Each armrest of a folding chair has a foam sleeve, 36 mm in diameter and 290 long, on a bent tube that is already riveted at both ends. We need the cloth that goes round the foam, two to a chair, 100,000 a year, one pattern for both arms.

It has to go on last, without threading over a tube end, and come off for washing. Two other things hang on it. A carry loop of 20 mm webbing is tacked to its inner side, and together the two loops lift the 5 kg chair. On the left arm a caddy panel, 290 mm wide with 2 kg of contents, is sewn to its outer side with a 30 mm lap. The panel sits 17 mm further back than the cover, so 273 mm of its width is sewn. It must not slip round the foam. Sun, sweat and rain.

As the tube's ends are closed off, the cover has to wrap and fasten along its length. It is one rectangle of coated polyester, 290 mm long like the foam and 143 wide, die-cut.

It is drawn round the foam at an inside radius of 17.7 mm against the foam's 18, so it squeezes the foam. Drawn shut with 40 N, it presses on the foam with 2π times that, 250 N, and at a friction of 0.3 it takes 1.4 N·m to turn it. The caddy's 20 N and a carry loop's 25 N, both as far as 20 mm from the arm's axis, would give 0.9.

A rectangle 173 mm wide, with both sides run on to a point under the arm, would give the caddy's 30 mm lap a flat place to be sewn. But closed, it would be about 145 mm round inside against the foam's 113 and could turn on it, and nothing would hold the point down but the caddy's weight, on the left arm only. So the caddy's lap is sewn on while the cloth lies flat, just short of the tape, and bends with it round the arm's outer side. The caddy panel's designer is asked to let the panel reach about 25 mm higher than the point would need, to 22 mm below the arm's axis.

Under the arm the cloth from the outer side passes over the other end by 25 mm, up the arm's inner side, where hook and loop closes it. Drawn tight over the tape, it also presses it shut. The loads try to slide these layers along each other, so the tape works in shear and does not peel. With 25 by 280 mm of tape there is ample area for a few kilograms.

CAD program (FreeCAD, mm):

```python
"""Arm cover, closed round the foam. x runs down and 22 degrees inward, y along the arm, z outward."""

import FreeCAD as App
import Part
from FreeCAD import Vector
from math import cos, radians, sin

CLOTH = 1  # coated 600D polyester, drawn at 1 mm
TAPE_T = 3  # hook and loop, mated
PAD_L = 290
PAD_T = 6
PAD_BORE = 24
PAD_R = PAD_BORE / 2 + PAD_T
COVER_SLANT, COVER_R, COVER_TAPE = 22, PAD_R + 0.2, 25  # COVER_R is to the middle of the cloth

LAP_R = COVER_R + CLOTH + TAPE_T  # to the middle of the cloth that laps over the tape


def bend(x, z, r, angle, run=0):
    """A point on a bend about x, z, or a run along the tangent from it."""
    a = radians(angle)
    return Vector(x + r * cos(a) - run * sin(a), -PAD_L / 2, z + r * sin(a) + run * cos(a))


pad = (0, -COVER_R)  # centre of the bend round the pad
end = 2 * COVER_SLANT - 90  # angle at which the lap ends, on the arm's inner side
edge = end + COVER_TAPE / LAP_R / radians(1)  # the tape's lower edge
inner = edge + 6  # the end under the tape runs on 2 mm past it
off = edge + 35  # here the cloth leaves the foam, to pass over the tape
t = CLOTH / 2


def step(r):
    """Where a face of the cloth, r from the pad's centre, has run straight off the foam up to the lap."""
    return bend(*pad, r, off, -((r + CLOTH + TAPE_T) ** 2 - r**2) ** 0.5)


def line(a, b):
    return Part.LineSegment(a, b).toShape()


def arc(a, b, c):
    return Part.Arc(a, b, c).toShape()


profile = Part.Wire([
    # off the foam and over the tape
    line(bend(*pad, COVER_R + t, off), step(COVER_R + t)),
    arc(step(COVER_R + t), bend(*pad, LAP_R + t, (edge + end) / 2), bend(*pad, LAP_R + t, end)),
    line(bend(*pad, LAP_R + t, end), bend(*pad, LAP_R - t, end)),
    arc(bend(*pad, LAP_R - t, end), bend(*pad, LAP_R - t, (edge + end) / 2), step(COVER_R - t)),
    line(step(COVER_R - t), bend(*pad, COVER_R - t, off)),
    # round the pad and in under the tape
    arc(bend(*pad, COVER_R - t, off), bend(*pad, COVER_R - t, 180 + COVER_SLANT), bend(*pad, COVER_R - t, inner)),
    line(bend(*pad, COVER_R - t, inner), bend(*pad, COVER_R + t, inner)),
    arc(bend(*pad, COVER_R + t, inner), bend(*pad, COVER_R + t, 180 + COVER_SLANT), bend(*pad, COVER_R + t, off)),
])

result = Part.Face(profile).extrude(Vector(0, PAD_L, 0))
Part.show(result)
```
